Design the housing that joins the last two axes of a palletizing robot, 300 a year. Datum: the horizontal tilt axis, with x forward, y along the axis and z up.

The tilt gearbox's output meets the housing at y = 58 from the −y side: pilot 172 mm, eight M12 on a 145 mm circle, with hardened washers of 24 mm, and a 10 mm dowel at x = 72.5, z = 0. Its motor sits on the same axis at y = 90, pointing to +y: pilot 110, four M8 on 145. The tool axis is vertical at x = 280. Its gearbox comes from below against z = −150: pilot 206, twenty M8 on 230. That axis's motor stands upright at x = 257, y = 146, on z = −55, with the same pilot and screws as the other. Its pinion drives a wheel on the tool axis, in oil. The wheel's upper bearing, 80 × 100 × 10 mm, sits in the housing, and above it a 65 mm tube leaves through a lip seal.

Two buffers on the forearm end the tilt. One meets the housing's top face, z = −55, at x = 172, y = 2; the other meets a heel behind the tilt axis, at x = −154, y = 70, z = −85. The heel also holds an M12 × 1 gauge cartridge, which finds the tilt's reference angle. A cable clamp, a vacuum ejector and a rotary union are screwed to the top face.

The tool carries 180 kg, and the tilt drive peaks at 3.4 kNm. Weight here costs payload.

Two axes at right angles, two motors and an oil-filled gear room have to sit in one light body. I sand-cast it in A356 aluminium round a single core, which forms the gear room and both its openings at the top, then mill it from four sides so that the axes come true.

The tilt gearbox and its motor share one upright lug, 36 mm thick. The M12 screws go in from the motor's side, in 25 mm counterbores 15.5 mm deep, which leaves 16.5 mm of metal under the heads. The motor's flange then lies partly over them, so they go in first.

The tool gearbox hangs under a round drum of 264 mm, which after draft leaves 14 mm outside the 230 mm screw circle. A side lug on the drum carries the upright motor.

The tilt torque has to pass from the lug into the drum. A 26 mm web ties lug, drum and motor lug together. Its fillets to the tilt lug are 22 mm above and 12 mm below, because a sharp corner there would crack first.

CAD program (build123d, mm):

```python
"""Wrist housing. A5 is the tilt axis, A6 the tool axis."""

import math
from dataclasses import dataclass, replace
from functools import cache
from build123d import *

WRIST_X = 280
DRAFT, STOCK, LEAD_IN = 2, 4, 1
RING_PLAY = 0.02
DOWEL_D, DOWEL_L = 10, 24  # ISO 2338 m6, pressed in by half its length
DOWEL_SLOT = (DOWEL_D + 1, DOWEL_D + 0.04)  # a carrier is centred by its pilot and clocked by its dowel in a radial slot: length, width
FACE_RING = (100, 5)  # the O-ring under the A5 gearbox's carrier keeps the oil from its screws: bore, cord
PITCH = {3: 0.5, 4: 0.7, 5: 0.8, 6: 1, 8: 1.25, 10: 1.5, 12: 1.75, 16: 2, 24: 3}
CLEAR = {3: 3.4, 4: 4.5, 5: 5.5, 6: 6.6, 8: 9, 10: 11, 12: 13.5, 16: 17.5, 24: 26}


@dataclass(frozen=True)
class Reducer:
    """Two-stage cycloidal reducer. z = 0 is the output face; the spur stage lies at the far end."""

    out: float  # carrier's pilot
    body: float  # case's pilot
    flange: float
    case_z: float
    flange_z: tuple
    length: float
    plate: float  # output plate's thickness
    disc: float  # each cycloid disc's thickness
    bearing: tuple  # main bearings: outside, width
    pins: int
    pin_r: float
    pin_d: float
    throw: float
    module: float
    sun: int
    planet: int
    face: float
    crank_d: float
    post_d: float
    bore: float
    case_bolts: tuple  # count, thread, circle
    out_bolts: tuple

    @property
    def crank_r(self):
        return self.module * (self.sun + self.planet) / 2

    @property
    def ratio(self):
        """Turns of the input for one turn of the case, with the carrier held."""
        return self.pins * self.planet / self.sun


R5 = Reducer(172, 206, 250, 13, (13, 75), 95, 40, 12, (194, 14), 60, 100, 5, 1, 1.25, 30, 60, 12, 20, 44, 42, (20, 8, 230), (8, 12, 145))
R6 = replace(R5, sun=66, planet=45, crank_d=16, post_d=28, bore=65, out_bolts=(12, 8, 156))


@dataclass(frozen=True)
class Motor:
    """AC servo motor. z = 0 is the flange's face; the shaft points to -z, the sockets stand on the +x side."""

    side: float
    length: float
    cap: float  # the resolver's cap
    flange_t: float
    notch: float  # the corner grooves begin here
    pilot: float
    pilot_h: float
    screw: int
    circle: float
    shaft: tuple  # diameter, length
    key: tuple  # DIN 6885: width, height over the shaft
    stator: tuple  # outside, bore, from, to
    bearing: tuple  # bore, outside, width
    sockets: tuple  # (y, z) of power and resolver
    torque: tuple  # N m, rated and peak


SMALL = Motor(130, 255, 25, 12, 41, 110, 8, 8, 145, (22, 50), (6, 2.5), (106, 62, 24, 165), (25, 52, 15), ((0, 168), (0, 214)), (11, 35))
STAGE_1, STAGE_6 = (3, 21, 93), (2, 51, 97)
OFFSET_1, OFFSET_6 = (m * (a + b) / 2 for m, a, b in (STAGE_1, STAGE_6))
A5_FACE_Y = 58
WRIST_PARTING, DRUM_R, DRUM_TOP, A6_FACE_Z = -66, 132, -55, -225
DRUM_BOTTOM = A6_FACE_Z + R6.flange_z[1]
WRIST_LUG_R, WRIST_LUG_IN, A5_MOTOR_Y = 124, 54, 90
A6_MOTOR_ANGLE = 99
NECK_WEB = [(98, 88), (116, 58), (156, -2), (200, -2), (200, 160)]  # ties the A5 lug to the drum and to the A6 motor's lug
NECK_WEB_Z, NECK_FILLETS = (-82, -56), (12, 22)  # its lower and upper face, and their fillets to the A5 lug
HEEL_X, HEEL_Y, HEEL_Z, HEEL_TIP = -174, (50, 94), (-132, -85), 12


def top(z, x=0, y=0):
    return Plane((x, y, z), (1, 0, 0), (0, 0, 1))


def under(z, x=0, y=0):
    return Plane((x, y, z), (1, 0, 0), (0, 0, -1))


def right(y, x=0, z=0):
    """Looks toward -y; its own x and y are x and z."""
    return Plane((x, y, z), (1, 0, 0), (0, -1, 0))


def left(y, x=0, z=0):
    return Plane((x, y, z), (1, 0, 0), (0, 1, 0))


def front(x, y=0, z=0):
    return Plane((x, y, z), (0, 1, 0), (1, 0, 0))


def polar(r, angle, x=0, y=0):
    return x + r * math.cos(math.radians(angle)), y + r * math.sin(math.radians(angle))


def ring(count, circle, start=0):
    return tuple(polar(circle / 2, start + 360 * k / count) for k in range(count))


CENTRE = ((0, 0),)


def turned(profile, plane=Plane.XY, rounds=()):
    """A profile of (radius, z) revolved about the plane's normal. rounds: (corner's index, radius)."""
    with BuildPart() as body:
        with BuildSketch(Plane.XZ) as section:
            with BuildLine():
                Polyline(*profile, close=True)
            make_face()
            for index, radius in rounds:
                fillet(section.vertices().sort_by_distance((*profile[index], 0))[0], radius)
        revolve(axis=Axis.Z)
    return plane.location * body.part


def tube(bore, outside, z0, z1):
    return turned([(bore / 2, z0), (outside / 2, z0), (outside / 2, z1), (bore / 2, z1)])


def slab(outline, plane, ahead, behind=0, rounds=(0, 0), draft=DRAFT):
    """An outline drawn with draft to both sides of its plane, with rounded rims."""
    with BuildPart() as body:
        for way, amount, radius in zip((1, -1), (ahead, behind), rounds):
            if amount:
                extrude(outline, amount, dir=(0, 0, way), taper=draft)
                if radius:
                    fillet(body.faces().sort_by(Axis.Z)[-1 if way > 0 else 0].edges(), radius)
    return plane.location * body.part


def rounded(points, radius=0):
    """A polygon with round corners; a point's third number is its own radius."""
    with BuildSketch() as outline:
        with BuildLine():
            Polyline(*[p[:2] for p in points], close=True)
        make_face()
        for p in points:
            if r := p[2] if len(p) > 2 else radius:
                fillet(outline.vertices().sort_by_distance((*p[:2], 0))[0], r)
    return outline.sketch


def oblong(x0, x1, y0, y1, radius):
    return rounded([(x0, y0), (x1, y0), (x1, y1), (x0, y1)], radius)


def crease(part, near):
    """The run of sharp edges, all hollow or all proud, that passes nearest to a point."""
    sides, sharp = {}, {}
    for face in part.faces():
        for edge in face.edges():
            sides.setdefault(edge, []).append(face)
    for edge, faces in sides.items():
        if len(faces) == 2 and edge.length > 0.001:
            a, b = (face.normal_at(edge @ 0.5) for face in faces)
            if a.get_angle(b) > 12:
                sharp[edge] = a.cross(b).dot(edge % 0.5) > 0
    run = [min(sharp, key=lambda edge: edge.distance_to(near))]
    rest = {edge: set(edge.vertices()) for edge in sharp if sharp[edge] == sharp[run[0]] and edge != run[0]}
    for edge in run:
        ends = set(edge.vertices())
        run += [other for other in list(rest) if rest[other] & ends and rest.pop(other)]
    return run


@dataclass
class Holes:
    """Holes from a plane inward: "drill", "tap", "ream" or "flat" (spot face, counterbore)."""

    name: str
    plane: Plane
    spots: tuple
    d: float
    depth: float
    kind: str = "drill"
    through: bool = False
    above: float = 0  # metal may stand this far over the plane
    fine: float = 0  # a fine thread's pitch
    point: int = 140  # the drill's angle

    @property
    def pitch(self):
        return self.fine or PITCH[self.d]

    @property
    def drill_d(self):
        return round(self.d - self.pitch, 2) if self.kind == "tap" else self.d - 0.3 if self.kind == "ream" else self.d

    @property
    def drill_depth(self):
        return self.depth + (1 if self.through else 3 * self.pitch if self.kind == "tap" else 2 if self.kind == "ream" else 0)

    @property
    def tip(self):
        return self.drill_d / 2 / math.tan(math.radians(self.point / 2))

    def places(self, lift=0):
        return [self.plane.location * Pos(x, y, lift) for x, y in self.spots]

    def solids(self):
        r, core, end = self.d / 2, self.drill_d / 2, self.drill_depth
        if self.through or self.kind == "flat":
            steps = [(r, -end), (0, -end)]
        else:
            steps = [(r, -self.depth), (core, -self.depth)] * (core < r) + [(core, -end), (0, -end - self.tip)]
        tool = turned([(0, self.above + 0.5), (r, self.above + 0.5), *steps])
        return [place * tool for place in self.places()]

    def threads(self):
        return [thread(False, self.d, a.position, b.position, self.pitch) for a, b in zip(self.places(), self.places(-self.depth))] if self.kind == "tap" else []


@dataclass
class Seat:
    """A bore from a plane inward, opened out from a cored or drilled hole; a fit has a lead-in."""

    name: str
    plane: Plane
    d: float
    depth: float
    cored: float = 0
    fit: bool = True

    def solids(self):
        r = self.d / 2
        mouth = [(0, 0.5), (r + LEAD_IN + 0.5, 0.5), (r, -LEAD_IN)] if self.fit else [(0, 0.5), (r, 0.5)]
        return [turned([*mouth, (r, -self.depth), (0, -self.depth)], self.plane)]


@dataclass
class Facing:
    """A round face, cut down to the plane."""

    name: str
    plane: Plane
    d: float
    cored: float = 0
    stock: float = STOCK

    def solids(self):
        return [Solid.make_cylinder(self.d / 2, self.stock + 1, self.plane)]


@dataclass
class Groove:
    """The groove of a face O-ring: 20% squeeze."""

    name: str
    plane: Plane
    bore: float = FACE_RING[0]
    width: float = 1.4 * FACE_RING[1]
    depth: float = 0.8 * FACE_RING[1]

    @property
    def ring_at(self):
        return self.plane.offset(FACE_RING[1] / 2 - self.depth)

    def solids(self):
        return [self.plane.location * tube(self.bore, self.bore + 2 * self.width, -self.depth, 0.5)]


@dataclass
class Pocket:
    """An oblong pocket at a spot of the plane, repeated round the plane's origin."""

    name: str
    plane: Plane
    w: float
    h: float
    r: float
    depth: float
    spot: tuple = (0, 0)
    turns: tuple = (0,)

    def solids(self):
        tool = Solid.extrude(oblong(-self.w / 2, self.w / 2, -self.h / 2, self.h / 2, self.r).face(), (0, 0, self.depth + 0.5))
        return [self.plane.location * Rot(0, 0, turn) * Pos(*self.spot, -self.depth) * tool for turn in self.turns]


@dataclass
class Slot:
    """A round-ended slot along the plane's x, from the plane inward."""

    name: str
    plane: Plane
    length: float
    width: float
    depth: float

    def outline(self, inset=0):
        with BuildSketch() as outline:
            SlotOverall(self.length - 2 * inset, self.width - 2 * inset)
        return outline.sketch.face()

    def solids(self):
        return [self.plane.location * Pos(0, 0, -self.depth) * Solid.extrude(self.outline(), (0, 0, self.depth + 0.5))]


def machine(cuts):
    """Takes the cuts out of the part that is being built."""
    add([solid for cut in cuts for solid in cut.solids()], mode=Mode.SUBTRACT)


def thread(male, d, start, end, pitch=0):
    return {"male": male, "d": d, "pitch": pitch or PITCH[d], "from": list(start), "to": list(end)}


def case_spots(r):
    return ring(r.case_bolts[0], r.case_bolts[2], 180 / r.case_bolts[0])


def out_spots(r):
    return ring(r.out_bolts[0], r.out_bolts[2], 22.5 * (r.out_bolts[0] == 8))


def dowel_spot(r):
    """Between two screws of the output face and between two planet gears, where an anvil reaches the carrier's back."""
    return (polar(r.out_bolts[2] / 2, 180 if r.out_bolts[0] == 8 else 195),)


def dowel_slot(name, plane, spots, depth=DOWEL_L / 2 + 1):
    """The slot for a carrier's dowel; it points at the pilot, which lies on the plane's origin."""
    centre = plane.from_local_coords(spots[0])
    return Slot(f"{name} dowel slot", Plane(centre, centre - plane.origin, plane.z_dir), *DOWEL_SLOT, depth)


def motor_holes(name, plane, m):
    return Holes(f"{name} motor screws", plane, ring(4, m.circle, 45), m.screw, 1.5 * m.screw + 3, "tap")


def oil_port(name, plane, wall, spots=CENTRE, above=0):
    """The thread of a DIN 906 plug, M16 x 1.5, and the way from it into a gear room."""
    return [
        Holes(f"{name} oil plug", plane, spots, 16, 13, "tap", above=above, fine=1.5),
        Holes(f"{name} oil way", plane.offset(-13), spots, 10, wall - 13),
    ]


def gauge_port(plane, wall):
    """A mastering cartridge's thread, and the way for its pin right through the wall."""
    return [Holes("mastering cartridge", plane, CENTRE, 12, 12, "tap", fine=1), Holes("gauge pin", plane.offset(-12), CENTRE, 11, wall - 12, through=True)]


def spot_face(holes, d, depth=STOCK):
    return Holes(f"{holes.name} seat", holes.plane.offset(depth), holes.spots, d, depth, "flat")


A5_GAUGE = (-135, -106)  # on the wrist
A6_MOTOR_AT = polar(OFFSET_6, A6_MOTOR_ANGLE, WRIST_X)
A6_BEARING, A6_SEAL = (80, 100, 10), (65, 80, 8)  # 61816 and a lip seal
A6_ROOM_Z, A6_BEARING_Z = -82, -84
A5_CARRIER = right(A5_FACE_Y).rotated((0, 180, 0))


def drum_side(angle, z):
    return Plane(Pos(WRIST_X) * Rot(0, 0, angle) * front(DRUM_R - 1.5, 0, z).location)


a6_case_holes = Holes("A6 case screws", under(DRUM_BOTTOM, WRIST_X), case_spots(R6), 8, 20, "tap")
a5_motor_holes = motor_holes("A5", left(A5_MOTOR_Y), SMALL)
a6_motor_holes = motor_holes("A6", top(DRUM_TOP, *A6_MOTOR_AT), SMALL)
a5_screw_seats = Holes("A5 screw seats", left(A5_MOTOR_Y), out_spots(R5), 25, 15.5, "flat")
wrist_clamp_hole = Holes("cable clamp", top(DRUM_TOP, WRIST_X - 44, -84), CENTRE, 8, 16, "tap")
union_hole = Holes("rotary union", top(DRUM_TOP, WRIST_X), ((0, 57),), 4, 12, "tap")
ejector_holes = Holes("ejector", top(DRUM_TOP, WRIST_X + 92), ring(2, 50, 90), 4, 12, "tap")
a5_gauge = gauge_port(left(A5_MOTOR_Y, *A5_GAUGE), A5_MOTOR_Y - HEEL_Y[0])
a6_oil = oil_port("A6", top(DRUM_TOP, WRIST_X), DRUM_TOP - A6_ROOM_Z + 1, (polar(76, -80),))
a6_level = oil_port("A6 level", drum_side(36, -94), 30, above=1.5)  # the oil stands half way up the teeth of pinion and wheel
a5_groove = Groove("A5 face seal", A5_CARRIER)
WRIST_CUTS = [
    Facing("A6 case face", a6_case_holes.plane, 2 * DRUM_R + 6, R6.body - 20),
    Seat("A6 case seat", a6_case_holes.plane, R6.body, A6_ROOM_Z - DRUM_BOTTOM, 60),
    Seat("centre gear bearing", under(A6_ROOM_Z, WRIST_X), A6_BEARING[1] + RING_PLAY, A6_BEARING_Z + A6_BEARING[2] - A6_ROOM_Z, 60),
    Seat("bearing relief", under(A6_BEARING_Z + A6_BEARING[2], WRIST_X), 93, 2, 60, False),
    a6_case_holes,
    Facing("drum top", top(DRUM_TOP, WRIST_X), 2 * DRUM_R + 4, 60, 8),
    Facing("A6 motor face", a6_motor_holes.plane, 190, 90),
    Seat("A6 motor pilot", a6_motor_holes.plane, SMALL.pilot, 60),
    Seat("tube seal", top(DRUM_TOP, WRIST_X), A6_SEAL[1], A6_SEAL[2], 60),
    a6_motor_holes,
    wrist_clamp_hole,
    ejector_holes,
    union_hole,
    *a6_oil,
    Facing("A5 motor face", left(A5_MOTOR_Y), 2 * WRIST_LUG_R - 20, stock=7),
    Seat("A5 motor pilot", left(A5_MOTOR_Y), SMALL.pilot, SMALL.pilot_h + 1),
    Seat("input gear way", left(A5_MOTOR_Y - SMALL.pilot_h - 1), 50, 38, fit=False),
    Pocket("heel face", left(A5_MOTOR_Y + 7, -WRIST_LUG_R - 46, HEEL_Z[1] + 20), 82, 40, 11, A5_MOTOR_Y + 8 - HEEL_Y[0]),
    a5_screw_seats,
    Holes("A5 carrier screws", left(A5_MOTOR_Y - a5_screw_seats.depth), out_spots(R5), CLEAR[12], 29, through=True),
    a5_motor_holes,
    spot_face(a5_gauge[0], 24),
    *a5_gauge,
    Facing("A5 cheek", right(WRIST_LUG_IN), R5.flange + 8, 48, 7),
    Seat("A5 carrier seat", right(WRIST_LUG_IN), R5.out, A5_FACE_Y - WRIST_LUG_IN, 48),
    a5_groove,
    dowel_slot("A5", A5_CARRIER, dowel_spot(R5)),
]


@cache
def wrist_skin():
    r, z, high, low = WRIST_LUG_R, WRIST_PARTING, DRUM_TOP + STOCK, DRUM_BOTTOM - STOCK
    y0, y1 = WRIST_LUG_IN - 6, A5_MOTOR_Y + 6
    with BuildPart() as skin:
        side = rounded([(-r - 4, z, 0), (-66, low + 8, 34), (WRIST_X - 60, low + 8, 0), (WRIST_X - 60, high - 7.5, 0), (154, high - 7.5, 0), (102, r, 116), (-r + 3, r, 116)])
        extrude(right(y1 + 1) * side, y1 - y0 + 2, dir=(0, -1, 0))
        fillet([e for f in skin.faces().filter_by(Axis.Y) for e in f.edges()], 14)
        with BuildSketch(front(-200)):  # the lug's draft
            add(rounded([(y0, z), (y0 + 2, low), (y1 - 2, low), (y1, z), (y1 - 3.5, r + 2), (y0 + 3.5, r + 2)]))
        extrude(amount=600, mode=Mode.INTERSECT)
        with BuildPart() as web:
            add(skin.part)
            add(tube(0, 2 * WRIST_X, *NECK_WEB_Z))
            for level, radius in zip(NECK_WEB_Z, NECK_FILLETS):
                fillet(crease(web.part, (0, y1, level)), radius)
            add(slab(rounded(NECK_WEB, 8), top(z), -z, z - low), mode=Mode.INTERSECT)
        with BuildPart() as drum:
            add(turned([(0, low), (DRUM_R - 3, low), (DRUM_R, z), (DRUM_R - 0.5, high), (0, high)], top(0, WRIST_X)))
            add(slab(oblong(-70, 70, -90, 70, 34), top(z, *A6_MOTOR_AT), high - z, z - low - 22, (0, 24)))
            fillet(crease(drum.part, (A6_MOTOR_AT[0], DRUM_R, low + 22)), 14)  # the motor's lug blends into the drum
        with BuildPart():  # the heel meets a buffer and holds the A5 cartridge
            add(slab(oblong(HEEL_X, 60 - r, *HEEL_Y, 8), top(z), STOCK, z - HEEL_Z[0], (2, 6)))
            split(bisect_by=top(HEEL_Z[1] - HEEL_TIP, HEEL_X).rotated((0, 40, 0)))
    return skin.part


@cache
def wrist_cores():
    r = R6.body / 2 - STOCK
    with BuildPart() as gears:
        add(turned([(0, DRUM_BOTTOM - 40), (r - 2, DRUM_BOTTOM - 40), (r, DRUM_BOTTOM), (r - 2, A6_ROOM_Z - STOCK), (36, A6_ROOM_Z - STOCK), (33, DRUM_TOP + 35), (0, DRUM_TOP + 35)], top(0, WRIST_X), [(3, 6)]))
        add(turned([(0, -56), (SMALL.pilot / 2 - 3, -56), (SMALL.pilot / 2 - 6, 35), (0, 35)], a6_motor_holes.plane, [(1, 5)]))
        add(plate(square(40, 44, 8), 22, plane=top(DRUM_TOP - 54, WRIST_X).rotated((0, 0, A6_MOTOR_ANGLE)).shift_origin((*polar(r, A6_MOTOR_ANGLE, WRIST_X), DRUM_TOP - 54))))
    return [gears.part]


def plate(outline, thickness, cuts=(), plane=Plane.XY):
    with BuildPart() as part:
        extrude(plane * outline, thickness, dir=plane.z_dir)
        if cuts:
            machine(cuts)
    return part.part


def square(w, h, radius):
    return oblong(-w / 2, w / 2, -h / 2, h / 2, radius)


with BuildPart() as wrist:
    add(wrist_skin())
    add(wrist_cores(), mode=Mode.SUBTRACT)
    machine(WRIST_CUTS + a6_level)

result = wrist.part
```
